We need the bell crank that lifts the rear of a mower deck, two per machine and 800 a year.

It turns with a 30 mm steel tube, which passes through it. The deck hangs on a pin 132 mm from the tube's axis. A tie rod from the front lever pulls on a second pin, 85 mm from the axis and at 90 degrees to the first. Both distances must match the front lever, or the deck will tilt. Each pin turns in a flanged plastic bush, 14 mm outside, whose body and flange together are 9 mm long with a 1 mm flange.

The deck arm swings from 20 degrees above level to 20 below. If the deck jams while the actuator pushes, the tie pulls with 5.2 kN and the deck pin takes 3.3 kN. Grass and dust get everywhere.

An 8 mm plate matches the body of the bushes, so each fills its hole and bears over the full thickness. The outline is laser-cut from S355. The two 14 mm seats are then reamed, as a laser edge is too rough and tapered for a pressed bush.

Both arms taper from a 22 mm radius round the tube, to 14 mm at the deck pin and 13 mm at the tie. The jam case sizes them. Just outside the tube the deck arm is about 42 mm high and sees 3,300 × 116 = 383 N m, or 163 MPa. The shorter arm, with 5.2 kN, comes to about the same. Either is under half the yield.

The tube's hole is 30.4 mm, so the lever slides along to its place and can be turned in line with its partner before it is welded.

The model, in CadQuery:

```python
"""Rear lever."""

from math import acos, atan2, cos, degrees, hypot, radians, sin
import cadquery as cq

ARM = 132
TIE_CRANK = 85
LEVER_T = 8
LIFT_TUBE = 30


def polar(r, angle, about=(0, 0)):
    return about[0] + r * cos(radians(angle)), about[1] + r * sin(radians(angle))


def link(a, ra, b, rb):
    """Two circles and the tangents between them."""
    dx, dy = b[0] - a[0], b[1] - a[1]
    way, spread = degrees(atan2(dy, dx)), degrees(acos((ra - rb) / hypot(dx, dy)))
    return (
        cq.Workplane("XZ")
        .moveTo(*polar(ra, way + spread, a))
        .threePointArc(polar(ra, way + 180, a), polar(ra, way - spread, a))
        .lineTo(*polar(rb, way - spread, b))
        .threePointArc(polar(rb, way, b), polar(rb, way + spread, b))
        .close()
        .extrude(LEVER_T / 2, both=True)
    )


LINK_BUSH = (12, 14, 9, 20, 1)


def make_rear_lever():
    plate = link((0, 0), 22, (ARM, 0), 14).union(link((0, 0), 22, (0, TIE_CRANK), 13))
    return (
        plate.copyWorkplane(cq.Workplane("XZ", origin=(0, -LEVER_T / 2, 0)))
        .pushPoints([(0, 0)])
        .hole(LIFT_TUBE + 0.4)
        .pushPoints([(ARM, 0), (0, TIE_CRANK)])
        .hole(LINK_BUSH[1])
    )


result = make_rear_lever()
```
